- Lower half of the housing round a lift motor's mount on a drone's boom. It covers the motor's controller and must let its heat out.
- Datum: where the motor's upright axis crosses the boom's axis; x toward the wing, z up.
- The upper half ends at z = 0. Its half width there is 2.5 mm at x = -59, 21.5 at -30, 27 at 0, 22 at 24 and 11.4 at 50.
- Motor mount: flat underside at z = 6.5, with M3 threads at x = 0, y = ±18, in a plate 5 mm thick. Its socket, 23 mm in diameter, runs from x = 22 to 42; then comes the 20 mm boom.
- Controller: 40 x 20 x 8 mm, hanging from z = 6.5, about 10 W in hover.
- Only air loads; sun and wet grass.
- Removable for service.
- 300 a year, two to an aircraft.

It carries only air load, so a thin streamlined bowl will do. I print it in ASA, hollow side up, and paint it. The posts and slots come with the print, and no mould is needed for 300 a year.

The wall is 1.25 mm, and the bowl is 17 mm deep under the motor. That leaves some 14 mm of air below the controller. Three slots, 28 x 3 mm, open straight under it, and they drain water as well.

Two posts of 8 mm rise to the mount's underside at z = 6.5. Each M3 x 12 screw bears on a sunk seat at z = -1.5, so it squeezes a solid post and not the thin bowl, and it enters the mount by 4 mm. Its head lies in a 6 mm recess, out of the airstream.

The wing end closes in a lip that is cut to 20.2 mm round the boom, 0.1 mm clear a side. Round the mount's socket the bowl's hollow already leaves 0.3 mm or more, so the 23.2 mm cut there takes nothing off.

CAD program (FreeCAD, mm):

```python
"""Rear pod cover."""

import math

import FreeCAD as App
import Part
from FreeCAD import Vector

X = Vector(1, 0, 0)
Z = Vector(0, 0, 1)
DRAFT = 1.5
M3_CLEAR = 3.4
BOOM_TUBE = (20, 18)
MOUNT_Z = (6.5, 11.5)
MOUNT_SOCKET = (22, 42)
MOUNT_SOCKET_D = 23
POD_SCREW_Y = 18
POD_SEAT = -1.5
POD_NOSE, POD_TAIL, POD_WALL = {"front": 41, "rear": 59}, 50, 1.25
POD_OUTER = [(1, 2.5, 2, 2.5), (0.93, 7.5, 6, 7.5), (0.76, 14.5, 11, 14.5), (0.5, 21.5, 14.5, 20.5), (0.2, 26, 16.5, 23.5)]
POD_INNER = [(0, 27, 17, 24), (14, 25.5, 16.5, 23), (24, 22, 15.5, 20), (34, 16.5, 14.2, 15.8), (42, 13.4, 13.1, 13.2), (POD_TAIL, 11.4, 11.4, 11.4)]


def pad(x, y, z, radius):
    """A box with round upright corners."""
    box = Part.makeBox(x[1] - x[0], y[1] - y[0], z[1] - z[0], Vector(x[0], y[0], z[0]))
    upright = [e for e in box.Edges if abs(e.tangentAt(e.FirstParameter).z) > 0.9]
    return box.makeFillet(radius, upright)


def last_at(values, x):
    """The index of the last of some rising values that is not above x."""
    return sum(v <= x for v in values) - 1


def eased(rows, x):
    """The row at x, on curves that pass through the rows and never overshoot them."""
    k = min(max(last_at([r[0] for r in rows], x), 0), len(rows) - 2)
    rates = [[(v - u) / (b[0] - a[0]) for u, v in zip(a, b)] for a, b in zip(rows, rows[1:])]
    slopes = [rates[0], *([2 * p * q / (p + q) if p * q > 0 else 0 for p, q in zip(a, b)] for a, b in zip(rates, rates[1:])), rates[-1]]
    h = rows[k + 1][0] - rows[k][0]
    t = (x - rows[k][0]) / h
    return [(1 + 2 * t) * (1 - t) ** 2 * a + t * (1 - t) ** 2 * h * p + t * t * (3 - 2 * t) * b + t * t * (t - 1) * h * q
            for a, b, p, q in zip(rows[k], rows[k + 1], slopes[k], slopes[k + 1])][1:]


def steps(start, end, count):
    return [start + (end - start) * k / count for k in range(count + 1)]


def spline(points, ways):
    """A smooth cubic curve that reaches a point at each whole parameter, with set end derivatives."""
    last = len(points) - 1
    poles = [points[0], points[0] + ways[0] * (1 / 3), *points[1:-1], points[-1] - ways[1] * (1 / 3), points[-1]]
    # The poles settle to rounding error well within these rounds
    for _ in range(40):
        for i in range(1, last):
            before = 1.5 if i == 1 else 1
            after = 1.5 if i == last - 1 else 1
            rest = points[i] * 6 - poles[i] * before - poles[i + 2] * after
            poles[i + 1] = rest * (1 / (6 - before - after))
    curve = Part.BSplineCurve()
    curve.buildFromPolesMultsKnots(poles, [4] + [1] * (last - 1) + [4], [float(k) for k in range(last + 1)], False, 3)
    return curve.toShape()


def arch_width(half, high, power, rise):
    """Half the width of an arch at a share of its height: 2 is an ellipse, 3 is full. Full arches lean in by the draft."""
    lean = math.tan(math.radians(DRAFT)) * abs(high) * min(2 * (power - 2), 1)
    return (half - lean * rise) * max(1 - rise ** power, 0) ** (1 / power)


def arch(x, half, high, power=2, base=0):
    """Half a section across x, from right to left, closed by a straight line."""
    rises = [math.sin(t) ** (2 / power) for t in steps(0, math.pi / 2, 150)]
    right = [Vector(x, arch_width(half, high, power, r), base + (high - base) * r) for r in rises]
    run = [0]
    for a, b in zip(right, right[1:]):
        run.append(run[-1] + (b - a).Length)
    spots = [(last_at(run, s), s) for s in steps(0, run[-1], 7)[:-1]]
    points = [right[i] + (right[i + 1] - right[i]) * ((s - run[i]) / (run[i + 1] - run[i])) for i, s in spots]
    points += [Vector(x, 0, high), *(Vector(x, -p.y, p.z) for p in points[::-1])]
    lean = (half - arch_width(half, high, power, 0.001)) * 1000
    ways = [Vector(0, -lean, way * high).normalize() * (run[-1] / 7) for way in (1, -1)]
    return Part.Wire([spline(points, ways), Part.LineSegment(points[-1], points[0]).toShape()])


POD_SCREWS = [(0, POD_SCREW_Y), (0, -POD_SCREW_Y)]


def pod_body(which, side, inset=0):
    rows = [(-share * POD_NOSE[which], *sizes) for share, *sizes in POD_OUTER] + POD_INNER
    start, end = rows[0][0] + 2 * inset, POD_TAIL - 2 * inset

    def section(x):
        before, here, after = (eased(rows, x + d) for d in (-0.2, 0, 0.2))
        half, depth, high = (v - inset * math.hypot(1, (b - a) / 0.4) for v, a, b in zip(here, before, after))
        return arch(x, half, high if side > 0 else -depth, 2, -side * (0.3 if inset else -0.05))

    return Part.makeLoft([section(start + (end - start) * t ** 1.4) for t in steps(0, 1, 16)], True, False, False, 8)


which = "rear"
side = -1

part = pod_body(which, side).cut(pod_body(which, side, POD_WALL))

middle = pod_body(which, side, POD_WALL / 2)
posts = [Part.makeCylinder(4.3, 30, Vector(x, y, -20)).common(middle) for x, y in POD_SCREWS]
part = part.fuse(posts)
for x, y in POD_SCREWS:
    part = part.fuse(Part.makeCylinder(4, MOUNT_Z[0] + 1, Vector(x, y, -1), Z))
    part = part.cut(Part.makeCylinder(M3_CLEAR / 2, 30, Vector(x, y, -20), Z))
    part = part.cut(Part.makeCylinder(3, 20, Vector(x, y, POD_SEAT), -Z))
for y in (-7, 0, 7):  # cooling slots for the controller
    part = part.cut(pad((-14, 14), (y - 1.5, y + 1.5), (-20, -5), 1.4))

part = part.cut(Part.makeCylinder((MOUNT_SOCKET_D + 0.2) / 2, MOUNT_SOCKET[1] - MOUNT_SOCKET[0] + 0.5, Vector(MOUNT_SOCKET[0] - 0.3, 0, 0), X))
part = part.cut(Part.makeCylinder((BOOM_TUBE[0] + 0.2) / 2, 20, Vector(MOUNT_SOCKET[1], 0, 0), X))

result = part.removeSplitter()
Part.show(result)
```
